This link hangs the hip of a toy robot's leg from its gear case, 29.5 mm from pivot to pivot, and at worst carries 15 N along that line when the leg is blocked. The case offers a 3.6 mm stud with a 3.4 mm neck and two lugs, 5.6 mm across the tips and 1.6 wide, set at 110° above the outward horizontal, while the link works between 14 and 67°. At the hip, the leg's 3 mm thick hub lies 3.2 mm farther from the case, centre to centre; it has a 3.8 mm hole with a 6 × 2 mm slot along the leg, which stands at 50 to 120° to the link. A child joins both ends without tools, and 800,000 links are needed a year.

The neighbours offer a lugged stud at one end and a keyed hole at the other, so the link has the counterpart of each. It then needs no loose pins.

At the case end, a 3.8 mm hole has slots along the link that let the lugs through at 110°, far outside the working swing. At the hip a 3.6 mm stud has lugs along the link. They pass the leg's slot only when leg and link are in line, at least 50° from any working position.

The hubs are 3 mm thick in 3.4 mm of space, which leaves 0.2 mm of play on each face. Between them the web is 1.8 mm thick and swells to 10.4 mm wide. The load runs along the link, and the section beside the hole sees 15 / (4.2 × 3) = 1.2 MPa. But the leg loads the link 3.2 mm off its mid-plane, which bends the web with 15 × 3.2 = 48 N mm. Beside the hip hub, where the web is 9.4 mm wide, it sees 48 × 6 / (9.4 × 1.8²) + 15 / (9.4 × 1.8) = 10.3 MPa. Moulded ABS yields at about 40 MPa, so it is ample. Two core pins rise through the hip hub and shape the undersides of the lugs.

The model, in CadQuery:

```python
"""Upper rocker. Case pivot at the origin, hip stud on +x."""

import math
import cadquery as cq

DRAFT, FIT_DRAFT = 1, 0.6  # on the stud's dimple and, threefold, its lugs; on the stud itself and the lug windows
PLAY = 0.2  # running clearance, on a diameter or between two faces
LEAD_IN = 0.3
UPPER_LENGTH = 29.5
HUB_T, WEB_T = 3, 1.8
HUB_D = 8.4
BOSS_D = 8
STUD_D, LUG_W, LUG_REACH, LUG_T, DIMPLE_D = 3.6, 1.6, 2.8, 1.6, 1.4
STUD_NECK = HUB_T + 2 * PLAY
UPPER_W = 10.4
EJECTOR_DEPTH = 0.1
UPPER_EJECTOR = (2, 5.2, 2.5)


def polar(radius, angle):
    return radius * math.cos(angle), radius * math.sin(angle)


def both_sides(point):
    return [(side * point[0], point[1]) for side in (-1, 1)]


def lean(height, angle=DRAFT):
    """How far a drafted wall leans over this height."""
    return height * math.tan(math.radians(angle))


def drafted(diameter, height, angle=DRAFT):
    """Foot radius, top radius and height of a boss with draft."""
    return diameter / 2, diameter / 2 - lean(height, angle), height


def core_hole(diameter, depth):
    """What a drafted core pin takes away below z = 0."""
    pin = cq.Solid.makeCone(*drafted(diameter, depth), pnt=cq.Vector(0, 0, 0), dir=cq.Vector(0, 0, -1))
    return cq.Workplane(obj=pin)


def keyhole():
    """A stud's bearing, with two slots along x that let its lugs through."""
    slots = cq.Workplane("XY").slot2D(2 * (LUG_REACH + PLAY), LUG_W + 2 * PLAY).extrude(HUB_T, both=True)
    return cq.Workplane("XY").circle((STUD_D + PLAY) / 2).extrude(HUB_T, both=True).union(slots)


def lug_windows():
    """The two openings under a stud's lugs, through which the mould forms their undersides."""
    inner, outer = math.sqrt(STUD_D**2 - LUG_W**2) / 2 - 0.1, LUG_REACH + 0.05
    depth = STUD_NECK + HUB_T
    return (
        cq.Workplane("XY")
        .workplane(offset=-HUB_T)
        .pushPoints(both_sides(((inner + outer) / 2, 0)))
        .rect(outer - inner + 2 * lean(depth, FIT_DRAFT), LUG_W + 0.1 + 2 * lean(depth, FIT_DRAFT))
        .extrude(depth, taper=FIT_DRAFT)
    )


def stud():
    """Twist-lock stud on z = 0, lugs along x."""
    post = cq.Solid.makeCone(*drafted(STUD_D, STUD_NECK + LUG_T, FIT_DRAFT))
    return (
        cq.Workplane("XY")
        .workplane(offset=STUD_NECK)
        .slot2D(2 * LUG_REACH, LUG_W)
        .extrude(LUG_T - LEAD_IN, taper=3 * DRAFT)
        .union(cq.Workplane(obj=post))
        .faces(">Z")
        .edges()
        .chamfer(0.2)
        .cut(core_hole(DIMPLE_D, LUG_T).translate((0, 0, STUD_NECK + LUG_T)))
    )


def rounded_slab(outline, thickness, radius):
    """A flat piece about z = 0 with both rims rounded."""
    return outline.extrude(thickness / 2, both=True).faces("|Z").edges().fillet(radius)


def hub(diameter):
    return rounded_slab(cq.Workplane("XY").circle(diameter / 2), HUB_T, 0.3)


def ejector_marks(diameter, places, under=-WEB_T / 2):
    """What the ejector pins leave in the underside of the web."""
    return (
        cq.Workplane("XY")
        .workplane(offset=under)
        .pushPoints(places)
        .circle(diameter / 2)
        .extrude(EJECTOR_DEPTH, both=True)
    )


end = HUB_D / 2
flare = 2 * math.atan((UPPER_W / 2 - end) / (UPPER_LENGTH / 2))
corner = polar(end, math.pi / 2 + flare)
web = (
    cq.Workplane("XY")
    .moveTo(*corner)
    .threePointArc((UPPER_LENGTH / 2, UPPER_W / 2), (UPPER_LENGTH - corner[0], corner[1]))
    .threePointArc((UPPER_LENGTH + end, 0), (UPPER_LENGTH - corner[0], -corner[1]))
    .threePointArc((UPPER_LENGTH / 2, -UPPER_W / 2), (corner[0], -corner[1]))
    .threePointArc((-end, 0), corner)
    .close()
)
mark, along, across = UPPER_EJECTOR
rocker = (
    rounded_slab(web, WEB_T, 0.3)
    .cut(ejector_marks(mark, [(x, y) for x in (along, UPPER_LENGTH - along) for y in (-across, across)]))
    .union(hub(BOSS_D))
    .union(hub(BOSS_D).translate((UPPER_LENGTH, 0, 0)))
    .cut(keyhole())
    .union(stud().translate((UPPER_LENGTH, 0, HUB_T / 2)))
    .cut(lug_windows().translate((UPPER_LENGTH, 0, HUB_T / 2)))
)

result = rocker
```
